Each pole of a breaker has an arc chamber whose front must be closed, except where the moving contact blade passes. Design the wall that closes it.

Heights are from the chamber's floor, widths about the pole's centre line. The wall drops into two facing grooves, 26.7 mm apart at their bottoms at the floor and 27.8 at the ceiling, 72 mm up. They are 2.7 mm wide at the floor and wider above. A copper strap 17 wide and 2.5 thick lies on the floor and runs through.

The blade is 3 mm thick. It turns about an axis 14 mm up and 54.65 mm ahead of the wall's rear face. The wall stops its upper edge, which points at the axis, when the blade has risen 22.5°.

Arcs burn behind the wall, at 480 V. Three poles a unit make 9,000 a year.

The wall meets arcs and a blade that knocks against it, so I use vulcanised fibre: tough, and it does not melt. A flat outline is cut in one stroke on a steel-rule die, with no mould.

The sheet is 2.5 mm, a close fit in the 2.7 mm groove at the floor. The grooves spread upward, so the edges do too: 26.3 mm wide at the foot, 27.5 at the top, 71.8 high. The wall drops in freely and stands over its whole height.

The blade's slot is 5.8 mm wide, 1.4 clear on each side. Its top is the stop: 14 + 54.65 x tan 22.5° = 36.6 mm above the floor. At the foot it widens to 17.6 mm, up to 3.8 mm, to straddle the strap. That leaves a leg more than 4 mm wide in each groove for the wall to stand on. The blade knocks upward and a little forward: the ceiling, 0.2 mm above the wall's top, takes the first, and the grooves' front sides take the second.

CAD program (FreeCAD, mm):

```python
"""Arc wall. Shuts the arc chamber's front, and stops the blade. Both edges stand in grooves of the base from the floor up, and follow their draft.
z = 0 is the back of the case, 3 below the chamber's floor; y = 0 is the wall's front face."""

import FreeCAD as App
import Part
from FreeCAD import Vector
from math import radians, sin, tan


def mirrored(*half):
    return *[(-p[0], *p[1:]) for p in half[::-1]], *half


CASE_DEPTH = 78
CASE_WALL = 3
BLADE_SLOT = 2.9
ARC_GROOVE, ARC_WALL_Y, ARC_WALL_T = (14, 113.4, 117.4), 114.15, 2.5  # the arc wall's grooves: half width over both, y from and to
LOOP_HALF = 8.5
CHUTE_SILL = 6.8
CHUTE_TOP = CASE_DEPTH - CASE_WALL - 0.2
CROSSBAR_AT = (62, 17)
OPEN = 22.5
BLADE_STOP = CROSSBAR_AT[1] + (ARC_WALL_Y + ARC_WALL_T - CROSSBAR_AT[0]) * tan(radians(OPEN))


def outline(*points):
    """A polygon in (x, z); the third number rounds that corner."""
    corners = [Vector(x, 0, z) for x, z, r in points]
    arcs = []
    for i, corner in enumerate(corners):
        r = points[i][2]
        a = (corners[i - 1] - corner).normalize()
        b = (corners[(i + 1) % len(corners)] - corner).normalize()
        angle = a.getAngle(b) / 2
        setback = r / tan(angle)
        middle = corner + (a + b).normalize() * (r / sin(angle) - r)
        arcs.append((corner + a * setback, middle, corner + b * setback))
    edges = []
    for i, arc in enumerate(arcs):
        edges.append(Part.LineSegment(arcs[i - 1][2], arc[0]).toShape())
        edges.append(Part.Arc(*arc).toShape())
    return Part.Face(Part.Wire(edges))


leg, half = LOOP_HALF + 0.3, ARC_GROOVE[0]
fork = (BLADE_SLOT, BLADE_STOP, 1), (BLADE_SLOT, CHUTE_SILL, 1), (leg, CHUTE_SILL, 0.5), (leg, CASE_WALL, 0.5)
profile = outline(*mirrored(*fork, (half - 0.85, CASE_WALL, 0.5), (half - 0.25, CHUTE_TOP, 0.5)))

result = profile.extrude(Vector(0, ARC_WALL_T, 0))
Part.show(result)
```
